A carriage drives itself along a 10 m bed by a helical pinion of module 3, 27 teeth, 19.5° of helix and 31 mm of face, and needs a toothed track, 9 m long, to push against. The track lies on ground steel seats 40 mm wide, with its teeth facing sideways toward the upright pinion; the pinion pushes with up to 10.6 kN in work and 21 kN in a crash. The lengths must follow each other without a break in the pitch, and be replaceable one by one in a dusty hall. Output is 200 beds a year.

Module 3 at this helix gives a pitch of exactly 10 mm along the bar, so a length of 1,000 mm holds 100 pitches and nine equal bars make the track. Each end falls in the middle of a tooth gap at half height. The bar is 0.4 mm short, which leaves room to set each length to pitch against its neighbour.

The section is 29 × 29 mm C45. The teeth are cut into one side, induction-hardened, and the bar is then ground top, bottom and at its ends.

Eight M8 screws, sunk 9 mm so that their heads clear everything above, stand 19 mm behind the tooth tips. At about 29 kN each they hold 8 × 29 × 0.15 = 35 kN by friction, more than the crash force. Two 8 mm dowel holes, 32 mm from the ends, fix the position after setting and guide the reamer into the seat.

The part in build123d (millimetres):

```python
"""Rack."""

import math
from typing import NamedTuple
from build123d import *

CLEARANCE = {3: 3.4, 4: 4.5, 5: 5.5, 6: 6.6, 8: 9, 10: 11, 12: 13.5, 16: 17.5, 20: 22}
COUNTERBORE = {4: 8, 5: 10, 6: 11, 8: 15, 10: 18, 12: 20, 16: 26, 20: 33}
WASHERS = {8: (8.4, 16, 1.6), 10: (10.5, 20, 2), 12: (13, 24, 2.5)}  # ISO 7089; the rack's screws have none
DRILL_POINT = 140


class Bolts(NamedTuple):
    """A set of screws: thread, length, thickness that they clamp to the joint's face, and places on that face."""
    d: int
    length: int
    grip: float
    points: list
    standard: str = "ISO4762"
    washer: bool = False

    @property
    def head(self):
        return self.grip + (WASHERS[self.d][2] if self.washer else 0)


class Dowels(NamedTuple):
    """A set of dowels: diameter, length, how much of it lies under the joint's face, places on that face, and the oversize of the holes above it."""
    d: int
    length: int
    sunk: float
    points: list
    play: float = 0


class Drilled(NamedTuple):
    """Like holes. Each mouth's z points out of the metal; sink is a counterbore (diameter, depth), and beyond the depth of a passage that goes on past a thread."""
    mouths: list
    d: float
    depth: float
    kind: str = "drill"
    through: bool = False
    sink: tuple = None
    pitch: float = 0
    beyond: float = 0
    tip: float = DRILL_POINT

    @property
    def drill_d(self):
        return {"drill": self.d, "tap": round(self.d - self.pitch + 0.01, 1), "ream": round(self.d, 1) - 0.25}[self.kind]

    @property
    def drill_depth(self):
        return self.beyond or self.depth + (0 if self.through else {"drill": 0, "tap": 2 * self.pitch, "ream": 1.5}[self.kind])


def grid(xs, ys):
    return [(x, y) for x in xs for y in ys]


OVER = Rot(180, 0, 0)


def level(z):
    return Pos(0, 0, z)


def spots(face, points):
    return [face * Pos(x, y) for x, y in points]


def cleared(face, bolts, thick=0):
    """Clearance holes above a joint's face, counterbored where the piece is thicker than the grip."""
    thick = thick or bolts.grip
    sink = (WASHERS[bolts.d][1] + 1 if bolts.washer else COUNTERBORE[bolts.d], thick - bolts.grip) if thick > bolts.grip else None
    return Drilled(spots(face * level(thick), bolts.points), CLEARANCE[bolts.d], thick, "drill", True, sink)


def reamed_above(face, dowels, through=0):
    """Dowel holes above a joint's face, blind from that face or through a piece of that thickness."""
    mouths = [at * (level(through) if through else OVER) for at in spots(face, dowels.points)]
    return Drilled(mouths, dowels.d + dowels.play, through or dowels.length - dowels.sunk + 1, "ream", bool(through))


SCREW_PITCH = 125
RAIL_LENGTH = 2000
SEAT_T = 12


def screw_row(length, y=0):
    return [(SCREW_PITCH * (k + 0.5), y) for k in range(length // SCREW_PITCH)]


RACK_GAP = 0.4
DOWEL_INSET = 32
RAIL_DOWELS = Dowels(8, 30, SEAT_T - 1, grid((DOWEL_INSET, RAIL_LENGTH - DOWEL_INSET), [0]))
RACK_LENGTH, RACK_SIDE, RACK_MODULE, RACK_PITCH = 1000, 29, 3, 10
RACK_HELIX = math.degrees(math.acos(math.pi * RACK_MODULE / RACK_PITCH))
RACK_SCREW_Y = 19
RACK_BOLTS = Bolts(8, 30, 20, screw_row(RACK_LENGTH, RACK_SCREW_Y))
RACK_DOWELS = RAIL_DOWELS._replace(points=grid((DOWEL_INSET, RACK_LENGTH - DOWEL_INSET), [RACK_SCREW_Y]))
RACK_HOLES = [cleared(level(0), RACK_BOLTS, RACK_SIDE), reamed_above(level(0), RACK_DOWELS, RACK_SIDE)]


def traced(corners, closed=True):
    """Lines and arcs through corners (x, y[, radius])."""
    points, runs = [Vector(c[0], c[1]) for c in corners], []
    for k, corner in enumerate(corners):
        here = points[k]
        if len(corner) < 3:
            runs.append([here])
            continue
        back, on = (points[k - 1] - here).normalized(), (points[(k + 1) % len(points)] - here).normalized()
        half = math.acos(back.dot(on)) / 2
        reach = corner[2] / math.tan(half)
        runs.append([here + back * reach, here + (back + on).normalized() * (corner[2] / math.sin(half) - corner[2]), here + on * reach])
    return linked(runs, closed)


def linked(runs, closed=True):
    """Edges through points and three-point arcs, with lines between them."""
    edges = []
    for k, run in enumerate(runs):
        if len(run) == 3:
            edges.append(Edge.make_three_point_arc(*run))
        after = runs[(k + 1) % len(runs)][0]
        if (closed or k + 1 < len(runs)) and (after - run[-1]).length > 1e-6:
            edges.append(Edge.make_line(run[-1], after))
    return edges


def upward(edges):
    face = Face(Wire(edges))
    return face if face.normal_at().Z > 0 else Face(Wire([edge.reversed() for edge in reversed(edges)]))


def outline(corners):
    return upward(traced(corners))


def hole_section(holes):
    r, core, bottom = holes.d / 2, holes.drill_d / 2, holes.drill_depth
    mouth = [(holes.sink[0] / 2, 1), (holes.sink[0] / 2, -holes.sink[1]), (r, -holes.sink[1])] if holes.sink else [(r, 1)]
    if holes.through:
        end = [(r, -holes.depth - 0.5), (0, -holes.depth - 0.5)]
    else:
        end = [(r, -holes.depth), (core, -holes.depth), (core, -bottom), (0, -bottom - core / math.tan(math.radians(holes.tip / 2)))]
    return Plane.XZ * outline([(0, 1), *mouth, *end])


def drill(*sets):
    """Cuts sets of holes in the part that is being built."""
    for holes in sets:
        with Locations(*holes.mouths):
            add(Solid.revolve(hole_section(holes), 360, Axis.Z), mode=Mode.SUBTRACT)


lean, slope = math.tan(math.radians(RACK_HELIX)), math.tan(math.radians(20)) / math.cos(math.radians(RACK_HELIX))
gap = [(side * (RACK_PITCH / 4 - y * slope), y) for side, y in ((-1, -4), (1, -4), (1, 1.25 * RACK_MODULE), (-1, 1.25 * RACK_MODULE))]
with BuildPart() as rack:
    with Locations((RACK_GAP / 2, 0)):
        Box(RACK_LENGTH - RACK_GAP, RACK_SIDE, RACK_SIDE, align=Align.MIN)
    with BuildSketch(Plane.XY.offset(-1)):
        with Locations([(x - lean * (RACK_SIDE / 2 + 1), RACK_MODULE) for x in range(0, RACK_LENGTH + 1, RACK_PITCH)]):
            Polygon(*gap, align=None)
    extrude(amount=(RACK_SIDE + 2) * math.hypot(1, lean), dir=(lean, 0, 1), mode=Mode.SUBTRACT)
    drill(*RACK_HOLES)

result = rack.part
```
